- What it does: shields a guide roller at the corner of a rack shuttle from knocks by pallets and truck forks.
- Datum: an upright centre line on the mounting face. Heights are from the running ledge, and "out" is toward the rail.
- Mounting face: the flat end of an aluminium bracket arm, from 43 mm in to 26 mm out, at heights 62 to 88. It may be drilled and tapped. The bracket's leg ends flush with it, from 43 to 27 mm in, at heights 6 to 62.
- Roller: Ø48, axis 8 mm out, at heights 22 to 42, its front 4 mm behind the mounting face. It must stick out past the shield to touch the rail.
- Rail: web 36 mm out, ledge at height 0. The cart can shift 4 mm sideways.
- Inboard, an end panel begins 44 mm from the centre line.
- Nothing on the shield may scratch the rail. Needed: 600 a year, alike for all corners.

Acetal takes knocks and slides along steel without marking it. At 600 a year, milling from plate avoids paying for a mould.

The block is 58 mm wide, so it ends 29 mm out. The roller reaches 32 mm and touches the rail first, and 3 mm still remain between block and web when the cart has shifted its full 4 mm. It runs from height 7 to 88, from just above the ledge to the top of the arm, and so covers the roller's height.

The bracket's leg backs only the block's inner 2 mm, too little for a screw, so both M5 screws sit in the arm at height 71, 20 mm apart, and the rest of the lower part hangs free in front of the roller. At 15 mm thick, 9 mm remains under the sunk screw heads. The lower corners are rounded to 10 mm and the front edge has a 2 mm chamfer. Being symmetrical, one block fits every corner.

CAD program (build123d, mm):

```python
"""Corner block. The black block that shields a guide roller.

y is the height above the running ledge, and the mounting face lies on z = 0.
"""

from build123d import *

SIDES = ENDS = (-1, 1)
HANGING = (Align.CENTER, Align.CENTER, Align.MAX)
CLEAR = {3: 3.4, 4: 4.5, 5: 5.5, 6: 6.6, 8: 9, 10: 11}
COUNTERBORE = {5: (10, 6), 8: (15, 9)}  # for ISO 4762 heads: diameter, depth
EDGE = 2
NOSE_W = 58
NOSE_Z = (7, 88)
NOSE_T = 15
NOSE_SCREW = (10, 71)


def drilled(d, depth):
    """A hole of that depth at each current location."""
    Cylinder(d / 2, depth, align=HANGING, mode=Mode.SUBTRACT)


with BuildPart() as part:
    with BuildSketch() as face:
        with Locations((0, sum(NOSE_Z) / 2)):
            Rectangle(NOSE_W, NOSE_Z[1] - NOSE_Z[0])
        fillet(face.vertices().group_by(Axis.Y)[0], 10)
        fillet(face.vertices().group_by(Axis.Y)[-1], 3)
    extrude(amount=NOSE_T)
    chamfer(part.edges().group_by(Axis.Z)[-1], EDGE)
    with Locations(*((s * NOSE_SCREW[0], NOSE_SCREW[1], NOSE_T) for s in SIDES)):
        drilled(CLEAR[5], NOSE_T)
        drilled(*COUNTERBORE[5])

result = part.part
```
